A flat display lies in front of a trainee like a picture on a low desk easel, and needs a stand; 30 a year. The display measures 510 x 260 x 18 mm, weighs 2.5 kg and has four M4 threads, 9 mm deep, on a 100 mm square at the centre of its back. That centre must be 72 mm above the desk, with the display tilted 10° and its lower long edge toward the trainee. A hand may press on any corner with 50 N without tipping it. The stand is loose on the desk, gets moved by hand and is wiped daily.

Tipping settles the width. The display's edge is 255 mm from the middle, and the feet reach 174 mm at the front and 209 mm at the back. A 50 N push on a front corner acts about 81 mm outside the foot: 4 N m. Display and stand, some 3.6 kg, hold against it with 3.6 x 9.81 x 0.174 = 6.1 N m.

One sheet of 3 mm aluminium makes the whole stand. It is laser-cut, then folded four times with 4 mm inside radii: two cheeks down from a top 300 mm wide, and a foot outward from each cheek. The tapered cheeks set the 10° tilt, so nothing needs adjusting or welding.

The top is 272 mm long, with four 4.5 mm holes for the display's screws. The feet lie flat on the desk, and their outer corners are rounded to 10 mm. Cut edges are broken by 0.3 mm, because people lift the stand by them, and powder coat gives a surface that wipes clean. The front and back ends of the two upper folds are broken by 0.3 mm too: left square, they would be sharp just where hands lift the stand.

The part in build123d (millimetres):

```python
"""Display stand. The origin is on the tilted top, at the middle of the display's back, with z square to the top; the desk slopes by 10° in this frame."""

import math
from build123d import *

clear_of = {3: 3.4, 4: 4.5, 6: 6.6}
edge_break = 0.3  # on cut edges that a hand meets: milled on plate, brushed on sheet
display_at = (30, -165, 90)
display_tilt = 10
display_size = (510, 260, 18)
vesa = 100
stand_thick, stand_bend, stand_wide, stand_y, stand_feet = 3, 4, 300, (-152, 120), (20, 55)
front_view, side_view = Plane.XZ, Plane.YZ


def slab(sketch, z0, z1, mode=Mode.ADD, plane=Plane.XY):
    extrude(plane.offset(z0) * sketch.sketch, z1 - z0, dir=plane.z_dir, mode=mode)


def block(x, y, z, mode=Mode.ADD):
    with Locations((sum(x) / 2, sum(y) / 2, sum(z) / 2)):
        Box(abs(x[1] - x[0]), abs(y[1] - y[0]), abs(z[1] - z[0]), mode=mode)


def rounds(spots, section, mode, plane):
    tool = Solid.revolve(Face(Wire.make_polygon([(r, 0, z) for r, z in section])), 360, Axis.Z)
    add([plane.location * Pos(*spot) * tool for spot in spots], mode=mode)


def holes(spots, d, mouth, floor, chamfer_by=0, far_chamfer=0, plane=Plane.XY):
    """Round holes from mouth to floor, with lead-ins."""
    r, way = d / 2, math.copysign(1, floor - mouth)
    start = [(r + chamfer_by, mouth), (r, mouth + way * chamfer_by)] if chamfer_by else [(r, mouth)]
    end = [(r, floor - way * far_chamfer), (r + far_chamfer, floor)] if far_chamfer else [(r, floor)]
    rounds(spots, [(0, mouth), *start, *end, (0, floor)], Mode.SUBTRACT, plane)


def break_edges(piece, thick, where=lambda edge: True):
    """Breaks a bent sheet's cut edges on both faces. Round holes stay square: the display and the screws' heads cover them."""
    faces = piece.faces()
    cut = faces.filter_by(lambda face: 2 * face.area < thick * sum(edge.length for edge in face.edges()))
    rims = set(cut.edges())
    chamfer([edge for edge in (faces - cut).edges() if edge in rims and not edge.is_closed and where(edge)], edge_break)


def bend(middle, first, z0, z1, inside, thick, plane=Plane.XY):
    """A quarter bend about middle, from the angle first on."""
    with BuildSketch() as quarter:
        with Locations(Location(middle, first)):
            Circle(inside + thick)
            Circle(inside, mode=Mode.SUBTRACT)
            Rectangle(20, 20, align=Align.MIN, mode=Mode.INTERSECT)
    slab(quarter, z0, z1, plane=plane)


vesa_holes = [(x * vesa / 2, y * vesa / 2) for x in (-1, 1) for y in (-1, 1)]  # VESA 100, M4
display_frame = Pos(*display_at) * Rot(display_tilt, 0, 0)
stand_turn = stand_thick + stand_bend
stand_flat = stand_wide / 2 - stand_turn
stand_frame = display_frame * Pos(0, 0, -display_size[2])
desk = stand_frame.inverse() * Pos(display_at[0], 0, 0)  # the desk, seen from the stand's tilted top
desk_y = [(stand_frame * Pos(0, y, -stand_turn)).position.Y for y in stand_y]


def stand_cheek():
    """A cheek in (y, z) of the tilted top, between its two bends."""
    low = [(desk * Pos(0, y, stand_turn)).position for y in desk_y]
    with BuildSketch() as cheek:
        Polygon((stand_y[0], -stand_turn), (low[0].Y, low[0].Z), (low[1].Y, low[1].Z), (stand_y[1], -stand_turn), align=None)
    return cheek


def stand_foot(side):
    """A foot on the desk: from the end of its bend outward, wider at the back."""
    root = stand_wide / 2 + stand_bend
    with BuildSketch() as foot:
        Polygon(*[(side * (root + out), y) for out, y in ((0, desk_y[0]), *zip(stand_feet, desk_y), (0, desk_y[1]))][::side], align=None)
        fillet(foot.vertices().filter_by(lambda p: abs(p.X) > root + 1), 10)
    return foot


with BuildPart() as stand:
    for s, first in ((1, 180), (-1, 270)):
        slab(stand_cheek(), *sorted((s * stand_wide / 2, s * (stand_wide / 2 - stand_thick))), plane=side_view)
        bend((s * (stand_wide / 2 + stand_bend), stand_turn), first, -desk_y[1], -desk_y[0], stand_bend, stand_thick, Plane(desk * front_view.location))
        slab(stand_foot(s), 0, stand_thick, plane=Plane(desk))
    block((-stand_flat, stand_flat), stand_y, (-stand_thick, 0))
    break_edges(stand, stand_thick, lambda edge: not math.isclose(abs(edge.tangent_at().Y), 1))
    for s, first in ((1, 0), (-1, 90)):
        with BuildPart() as fold:  # its ends are broken before it joins, because the cheek's ends lean by 10° from them
            bend((s * stand_flat, -stand_turn), first, -stand_y[1], -stand_y[0], stand_bend, stand_thick, front_view)
            chamfer(fold.edges().filter_by(GeomType.CIRCLE), edge_break)
    holes(vesa_holes, clear_of[4], 0, -stand_thick)

result = stand.part
```
